- Joins a removable standpipe, above a water pan, to a drain trap below it.
- Datum: underside of the pan's floor, on the pipe's axis.
- Pan: 1 mm stainless 304 with an 18.5 mm hole. The joint must be permanent and watertight.
- Standpipe: M18 × 1.5 thread, reaching 13 mm below the datum. It is unscrewed with a spanner to drain the pan.
- Trap: stainless 304 tube, 12 mm outside and 10 mm inside, with its upper end 25 mm below the datum.
- Room: insulation begins 14 mm from the axis, and a steel tray lies 50 mm below.
- Warm water and some ethanol.
- Yearly need: 400.

A 1 mm floor can't hold an M18 thread, so the thread needs its own body under the pan. I take 304 bar, because it is welded to both pan and trap.

The bar is 22 mm in diameter, which leaves 2 mm of wall outside the thread and 3 mm of air to the insulation. It is sawn to 30 mm, so that the trap's end enters the bottom by 5 mm and is located for welding.

From the top, the M18 × 1.5 thread is 16 mm deep, 3 mm more than the standpipe reaches, so the standpipe seats above the pan and not on the thread's end. The tapping bore of 16.5 mm goes on to 21 mm for the tap's lead. A 12.2 mm bore runs through for the tube. A 12 mm bore would leave the 12 mm tube no clearance, and a tube slightly over size wouldn't enter. Sawing, drilling and tapping are all it needs before welding. The weld to the pan runs only 2 mm outside the thread and can draw it in, so the tap is run through once more before passivation.

CAD program (FreeCAD, mm):

```python
"""Overflow boss."""

import FreeCAD as App
import Part
from FreeCAD import Vector

BULKHEAD_D = 18
OVERFLOW_SHANK = 16
BOSS_D = 22
BOSS_L = 30
TRAP_D = 12


def rod(d, z0, z1):
    return Part.makeCylinder(d / 2, z1 - z0, Vector(0, 0, z0))


boss = rod(BOSS_D, -BOSS_L, 0)
boss = boss.cut(rod(TRAP_D + 0.2, -BOSS_L, 0))  # clearance for the tube
boss = boss.cut(rod(BULKHEAD_D - 1.5, -OVERFLOW_SHANK - 5, 0))
boss = boss.cut(rod(BULKHEAD_D, -OVERFLOW_SHANK, 0))  # M18 x 1.5

result = boss.removeSplitter()
Part.show(result)
```
